Design the panel that closes the back of a tracked robot's hull against mud and spray. Heights are from the ground, widths from the centre line, depths from the rear face of the frame bars.

- Bars: M5 threads at ±68 and ±140, heights 48 and 166.
- Side plates: ±200 wide outside, heights 36 to 178.
- Above them, the shell's sides are at least 198 out. Its roof outside the hull slopes from height 178, 98 ahead, to height 377, 27 behind. The space under that slope is open to mud and must be shut off from the hull. Over the panel, the roof's underside is at height 379 on the centre line and 368 at ±148.
- Two battery packs, 90 wide and 70 high, slide in at ±108, undersides at 178. Each gets a hatch with M5 thumb screws 114 apart, at height 214.
- Two gearbox screw heads, 10 across, at ±22, height 166.
- A shell support takes M5 screws at ±100, height 335.
- Four fittings for 22 mm panel holes.

Five a year.

One sheet can close both the back and the sides, so this is 2 mm 5052-H32, laser cut and bent twice. That alloy bends to an inside radius of one thickness without cracking.

Up to 178 mm the panel is 400 mm wide and covers the side plates' ends. Above that, two cheeks run 100 mm forward, with outer faces at ±190, inside the shell. Their sloping edge keeps about 15 mm ahead of the roof line, so they overlap it and shield the hull from the open space. A gap of 8 to 16 mm to the shell's sides remains, with 2 to 13 mm under its roof and 3 mm between the cheeks' lower edges and the tops of the side plates. Bare sheet would thus screen the hull from mud, but not shut it off, so soft closed-cell foam closes the gaps, 10 mm wide and a third thicker than the gap. On the cheeks it is 11 to 21 mm thick, and glued to their outer faces along the front and top edges. The shell's sides squeeze it as the shell is lowered; foam inside those sides would catch on the cheeks' edges. The panel's top edge is too thin to glue foam to, so the shell's designer is asked for a strip under the roof there, 3 to 17 mm thick, with its ends pressed against the cheeks' foam. It may reach only 2 mm behind the panel, where the shell's support stands. The cheeks stand 2 mm inside the side plates, so foam under them would have no backing. There a strip of the same foam, 12 mm wide and 10 mm high, is glued on the side plates' tops once the panel is on, flush with their outer faces and squeezed to 10 mm against the cheeks' outer faces. The cheeks' own foam starts on top of it, at height 188. Sealant fills the notch at the foot of each bend, 5 mm wide and 3 mm high. One way in is left: from the foot of the cheeks' front edges forward, the shell's sides stand 6 mm outside the side plates, and mud can rise between them. This panel does not reach there, so the shell's designer is asked to close that gap too; until then the hull is not fully shut off.

The pack openings are 93 x 73 mm, which leaves 1.5 mm all round. Six self-clinching M5 nuts take the four thumb screws and the two support screws, because 2 mm of sheet is too thin for a durable thread. Two 12 mm holes clear the gearbox screw heads. The four fittings sit in 22.5 mm holes on the left, above that side's hatch. Six slots, 70 x 5 mm, vent the hull between the packs. Bare slots would let spray straight in, so a pad of open-cell filter foam, 80 x 75 mm and 10 mm thick, is glued over them on the inside, by the 5 mm that it overlaps them all round.

The model, in CadQuery:

```python
"""Rear cover. x runs to the left from the centre line, y to the rear, with the bars' rear face at 600, and z up from the ground."""

import cadquery as cq

SIDES = (1, -1)  # left, right
COARSE = {4: 4.8, 5: 5.8, 6: 7}  # clearance holes in laser-cut sheet, by thread
INNER_X, PLATE_T = 192, 8
OUTER_X = INNER_X + PLATE_T
BELLY_Z, FLOOR_T, BAR = 36, 2, 20
FLOOR_Z = BELLY_Z + FLOOR_T
TAIL_Y = 600
HIP_Z = 178
BULKHEAD_Y, BULKHEAD_T = 151, 3
GEARBOX_BAR = (TAIL_Y - BAR / 2, 166)
LOW_BARS = [(y, FLOOR_Z + BAR / 2) for y in (BULKHEAD_Y + BULKHEAD_T + BAR / 2, 365, TAIL_Y - BAR / 2)]
BAR_UPRIGHT_X = (50, 166)
BAR_LEVEL_X = (68, 140)
COVER_T, COVER_HALF, COVER_NECK, COVER_TOP = 2, 189, 185, (148, 366)
CHEEK_Z, CHEEK_Y, CHEEK_SLOPE = (HIP_Z + 3, 332), 500, ((500, 200), (584, 332))
PANEL_HOLE = 22.5
PANEL_AT = (60, 285), (105, 285), (150, 285), (150, 325)
CLINCH = {4: (5.4, 7.9), 5: (6.4, 8.7)}
WORM_BOLT_X = 22
RIB_SCREWS = [(k * 100, 335) for k in SIDES]
PACK = (90, 160, 70)
PACK_X = sum(BAR_UPRIGHT_X) / 2
PACK_GAP = 1.5
TRAY_T = 2
TRAY_Z = GEARBOX_BAR[1] + BAR / 2
PACK_Z = TRAY_Z + TRAY_T
HATCH_Z = PACK_Z + PACK[2] / 2 + 1
HATCH_SCREW_X = 57


def cheek_block(half, rear_y, radius):
    """Block between the cheeks' front edges and rear_y, with its rear corners rounded."""
    return (
        cq.Workplane("XY", origin=(0, CHEEK_Y, CHEEK_Z[0]))
        .box(2 * half, rear_y - CHEEK_Y, CHEEK_Z[1] - CHEEK_Z[0], centered=(True, False, False))
        .edges("|Z and >Y")
        .fillet(radius)
    )


COVER_SCREWS = [(k * x, z) for z in (LOW_BARS[2][1], GEARBOX_BAR[1]) for x in BAR_LEVEL_X for k in SIDES]
COVER_OUTLINE = [(OUTER_X, BELLY_Z), (OUTER_X, HIP_Z), (COVER_NECK, HIP_Z), (COVER_NECK, CHEEK_Z[1] + 4), COVER_TOP]
COVER_VENTS, VENT = [(0, 210 + 12 * k) for k in range(6)], (70, 5)  # filter foam covers them on the inside
COVER_HOLES = {COARSE[5]: COVER_SCREWS, PANEL_HOLE: PANEL_AT, 12: [(k * WORM_BOLT_X, GEARBOX_BAR[1]) for k in SIDES]}
HATCH_SCREWS = [(side * PACK_X + k * HATCH_SCREW_X, HATCH_Z) for side in SIDES for k in SIDES]
COVER_NUTS = HATCH_SCREWS + RIB_SCREWS


def tail_plane():
    return cq.Workplane("XZ", origin=(0, TAIL_Y, 0))


# bent to an inside radius of one thickness
cheeks = cheek_block(COVER_HALF + COVER_T / 2, TAIL_Y + COVER_T, 2 * COVER_T).cut(
    cheek_block(COVER_HALF - COVER_T / 2, TAIL_Y, COVER_T)
)
# the cheeks' edges follow the slope of the shell's roof, and carry foam on their outer faces
cheeks = cheeks.cut(
    cq.Workplane("YZ").polyline([*CHEEK_SLOPE, (CHEEK_Y, CHEEK_Z[1])]).close().extrude(OUTER_X, both=True)
)

plate = (
    tail_plane()
    .polyline(COVER_OUTLINE + [(-x, z) for x, z in COVER_OUTLINE[::-1]])
    .close()
    .extrude(-COVER_T)
)
cover = cheeks.union(plate)

for diameter, places in COVER_HOLES.items():
    cover = cover.cut(tail_plane().pushPoints(places).circle(diameter / 2).extrude(-COVER_T))
cover = cover.cut(tail_plane().pushPoints(COVER_VENTS).slot2D(*VENT).extrude(-COVER_T))
cover = cover.cut(
    tail_plane()
    .pushPoints([(k * PACK_X, PACK_Z + PACK[2] / 2) for k in SIDES])
    .rect(PACK[0] + 2 * PACK_GAP, PACK[2] + 2 * PACK_GAP)
    .extrude(-COVER_T)
    .edges("|Y")
    .fillet(PACK_GAP)
)
cover = cover.cut(tail_plane().pushPoints(COVER_NUTS).circle(CLINCH[5][0] / 2).extrude(-COVER_T))

result = cover
```
